Design the blade of a two-blade propeller that turns anticlockwise, seen from above, and lifts a spraying drone. It pivots 24 mm from the shaft on an upright bush, 10 mm across and 8 mm long. Two 0.8 mm friction washers and a spring washer pressed to 0.7 mm share the bush's length with it. The tip circle may be up to 550 mm across, and the pitch should be about 230 mm a turn. Each blade gives 30 N in loaded hover near 5,150 rpm and 49 N at 6,650 rpm. It must swing back if it strikes a branch. Sun, rain and crop chemicals at 0 to 45 °C; 4,000 a year, with every blade weighing the same.

Glass-filled nylon, injection moulded and gated at the root, repeats shape and weight from blade to blade, and the mould makes the twist at no extra step.

Centrifugal pull sizes the root. The blade weighs about 39 g with its centre 114 mm from the shaft, so at 6,650 rpm it pulls 0.039 x 0.114 x 696² = 2.15 kN. The bush leaves 8 - 1.6 - 0.7 = 5.7 mm for the eye. At 32 mm across with a 10.2 mm hole, it sees 2,150 / (21.8 x 5.7) = 17 MPa.

The tip runs at 267 mm radius. The blade is widest, 52 mm from above, at 92 mm from the shaft, where it is set at 20 degrees. It falls to 15 mm and 9 degrees at the tip. Its pitch grows from 210 to 266 mm a turn on the way. Thickness drops from 5.5 to 1.6 mm, and the outer edges are 0.9 mm thick so that they fill.

Lift bends the root as well, and wet nylon is weaker, so fatigue is to be tested.

The model, in build123d:

```python
"""Propeller blade CCW. The origin lies on the pivot's axis, 24 mm from the shaft and halfway up the eye; +x runs out to the tip."""

import math
from build123d import *

PROP_R = 267
BLADE_PIVOT = 24
EYE_D = 32
EYE_T = 5.7
BUSH_D = 10
BLADE_ROWS = ((8, 11.8, -11.8, 5.4, 0, 4.6), (14, 12, -12.2, 5.4, 0.5, 4.4), (23, 12.7, -14, 5.5, 3.5, 3.6), (35, 14.5, -20, 5.4, 11, 2.1), (50, 18, -29, 5, 19, 1.1), (68, 20, -32, 4.5, 20, 0.9),
              (86, 19.5, -31, 4.3, 18, 0.9), (108, 18.5, -29, 4, 15.5, 0.9), (136, 17, -26, 3.7, 13.5, 0.9), (168, 14, -22, 3.2, 11.5, 0.9),
              (200, 11, -18, 2.6, 10.5, 0.9), (225, 8, -15, 2.1, 9.5, 0.9), (PROP_R - BLADE_PIVOT, 3, -12, 1.6, 9, 0.9))
AEROFOIL = ((0, 0), (0.1, 0.62), (0.3, 1), (0.6, 0.76), (1, 0))  # share of the chord, share of the thickness


def tan(degrees):
    return math.tan(math.radians(degrees))


def chord_point(row, hand, share, lift):
    """A point of a blade's section, share of the way from leading to trailing edge, lift above its flat underside."""
    x, lead, trail, thick, pitch, _ = row
    y = lead + (trail - lead) * share
    return Vector(x, hand * y, y * tan(pitch) - thick / 2 + lift)


def aerofoil(row, hand):
    thick, edge = row[3], row[5]
    back = [chord_point(row, hand, share, edge + (thick - edge) * full) for share, full in AEROFOIL]
    belly = [back[-1], chord_point(row, hand, 1, 0), chord_point(row, hand, 0, 0), back[0]]
    return Face(Wire([Edge.make_spline(back, parameters=[share for share, _ in AEROFOIL]), *(Edge.make_line(a, b) for a, b in zip(belly, belly[1:]))]))


hand = 1

with BuildPart() as wing:
    loft([aerofoil(row, hand) for row in BLADE_ROWS])
    for z in (EYE_T / 2, -EYE_T / 2):
        with BuildSketch():
            Circle(EYE_D / 2)
        extrude(amount=z, taper=2)
    Hole(BUSH_D / 2 + 0.1)

result = wing.part
```
